A servo in a glider's pod works the left tail surface through the hollow boom, and this part links the two. Measure aft from the servo's connector, and sideways and up from the boom's axis. The connector clamps wire up to 1.2 mm, 2.8 mm left and 2.8 mm up. A guide tube of 2.4 mm bore runs from 31 to 606 mm aft, close to that line. The surface's horn, 1.5 mm thick with a 1.3 mm hole and a 1.2 mm keeper behind it, has its hole 685.3 mm aft, 9.1 mm left and 11.8 mm up. The hole's axis follows the hinge, which rises outward at 38 degrees and sweeps aft by 3.7 degrees. The stroke is 4.1 mm each way, with up to 23 N at stall. It must go in from behind. Yearly need: 200.

Push is the hard direction for a long thin link. The guide supports most of it; the worst free length is behind the guide, about 84 mm at full aft stroke. Stainless wire of 1.2 mm buckles there at π² x 190,000 x 0.102 / 84² = 27 N with both ends taken as hinged, just above the 23 N at stall; the guide's hold on one end adds to that. Wire of 1.0 mm would give up at 13 N.

So it is a single hard-drawn 304 wire, some 697 mm long, bent at one end only. The front is straight, slides through the guide from behind, and runs 5 mm past the connector for trimming.

The horn lies further out and higher than the guide, so the wire kinks by about 7 degrees. I put the kink 611.5 mm aft, 5.5 mm behind the guide, so that at full forward stroke it still stays 1.4 mm clear of the tube. At the horn the wire turns along the hinge's direction, at a radius of 1.8 mm, and ends in a 6.2 mm pin that passes horn and keeper.

The part in FreeCAD (millimetres):

```python
"""Left tail rod. x runs left, y aft, z up; the servo's connector is at y = -50, the boom's axis at x = 0, z = 36."""

import math

import FreeCAD as App
import Part
from FreeCAD import Vector

BOOM_Z = 36
ARM_T = 1.5
TAIL_SERVO_Y = (-50, -36)
ROD_D = 1.2
ROD_BEND = 1.8
ROD_PIN = 6.2
ROD_SIDE = ARM_T / 2 + ROD_BEND  # from an arm's middle to the run of its rod
ROD_SPARE = 5  # beyond a screw-lock connector, for trimming
TAIL_ROD_KINK = 561.5
ROD_X = 2.8  # each tail rod lies this far beside and above the boom's axis
HORN = 12
TAIL_DIHEDRAL, TAIL_APEX_Z, TAIL_SWEEP = 38, 27, 3.7
TAIL_T = 2.5
TAIL_HINGE_Y = 635
RUDDER_FROM = 16
RUDDER_HORN_X = 4


def at(place, x=0, y=0, z=0):
    """A point of a frame, in the product."""
    return place.multVec(Vector(x, y, z))


def way(place, x=0, y=0, z=0):
    """A direction of a frame, in the product."""
    return at(place, x, y, z) - place.Base


def sided(vector, side):
    """A point or direction of the left half (side 1), or its twin on the right (side -1)."""
    return Vector(side * vector.x, vector.y, vector.z)


TAIL = App.Placement(Vector(0, 0, TAIL_APEX_Z), App.Rotation(Vector(0, 1, 0), -TAIL_DIHEDRAL)) * App.Placement(
    Vector(0, 0, -TAIL_T / 2), App.Rotation()
)
RUDDER = TAIL * App.Placement(Vector(RUDDER_FROM, TAIL_HINGE_Y, 0), App.Rotation(Vector(0, 0, 1), TAIL_SWEEP))
TAIL_HOLE = at(RUDDER, RUDDER_HORN_X, 0, HORN)
TAIL_AXIS = way(RUDDER, x=1)


def tail_rod_path(side):
    """From the servo's arm through the boom to the horn; side is 1 on the left."""
    y, z = TAIL_SERVO_Y[side < 0], BOOM_Z + ROD_X
    corner = TAIL_HOLE - TAIL_AXIS * ROD_SIDE
    points = [Vector(ROD_X, y - ROD_SPARE, z), Vector(ROD_X, TAIL_ROD_KINK, z), corner, corner + TAIL_AXIS * ROD_PIN]
    return [sided(p, side) for p in points]


def rounded_path(points, radius):
    """A wire through the points, with an arc at each inner corner."""
    edges = []
    start = points[0]
    for before, corner, after in zip(points, points[1:], points[2:]):
        back = (before - corner).normalize()
        ahead = (after - corner).normalize()
        half = back.getAngle(ahead) / 2
        inward = (back + ahead).normalize()
        trim = radius / math.tan(half)
        arc_start = corner + back * trim
        arc_middle = corner + inward * (radius / math.sin(half) - radius)
        arc_end = corner + ahead * trim
        edges.append(Part.LineSegment(start, arc_start).toShape())
        edges.append(Part.Arc(arc_start, arc_middle, arc_end).toShape())
        start = arc_end
    edges.append(Part.LineSegment(start, points[-1]).toShape())
    return Part.Wire(edges)


points = tail_rod_path(1)
radius = ROD_BEND
d = ROD_D

path = rounded_path(points, radius)
profile = Part.Wire(Part.Circle(points[0], points[1] - points[0], d / 2).toShape())

result = path.makePipeShell([profile], True, False)
Part.show(result)
```
